In our robot vacuum, dirt and air pass from the brush housing into a removable bin. The joint between them needs a seal that stays on the housing.

All sizes lie in the joint's plane, from the opening's lower left corner. The bin's opening is 68 x 15 mm. The housing's is as wide, but 0.8 higher at the top. The housing's flat face reaches 3.4 mm beyond the opening at the sides, and 3.5 below and above the bin's opening. With the bin latched, the two faces are parallel and 2.15 mm apart.

The bin slides in level, and the joint leans 38° from upright, so the faces close with a slight rub. Suction is 10 mbar (1 kPa). The seal may push on the bin with 3 N at most, or the latch gets stiff. Dust, hair, daily use; 60,000 a year.

The limit on force rules out solid rubber and asks for soft open foam. I use polyurethane foam 3 mm thick. The joint squeezes it by 0.85 mm, or 28 %, at about 4 kPa, which is four times the suction.

The frame is 3 mm wide all round, so it measures 74 x 21 mm outside and stays within the housing's face. Its area is 74 x 21 - 68 x 15 = 534 mm², and the force is 534 mm² x 4 kPa = 2.1 N.

The opening matches the bin's, with corners rounded by 1 mm. At the top the foam overhangs the housing's edge by 0.8 mm, where hair may catch. As the joint leans, the bin touches the foam only in the last 1.1 mm of its travel, and the rub is short.

A flat frame is cut from sheet with a steel-rule die, and is glued to the housing.

CAD program (CadQuery, mm):

```python
"""Mouth gasket. The origin is the middle of the opening, not its lower left corner; z runs through the foam toward the housing."""

import cadquery as cq

THROAT_X = (-28, 40)
GASKET_T = 3
GASKET_LAND = 3
MOUTH_EDGES = (5, 20)


def gasket(width, height):
    opening = (
        cq.Workplane("XY")
        .rect(width, height)
        .extrude(GASKET_T)
        .edges("|Z")
        .fillet(1)
    )
    return (
        cq.Workplane("XY")
        .rect(width + 2 * GASKET_LAND, height + 2 * GASKET_LAND)
        .extrude(GASKET_T)
        .edges("|Z")
        .fillet(2)
        .cut(opening)
    )


MOUTH_SIZE = (THROAT_X[1] - THROAT_X[0], MOUTH_EDGES[1] - MOUTH_EDGES[0])

result = gasket(*MOUTH_SIZE)
```
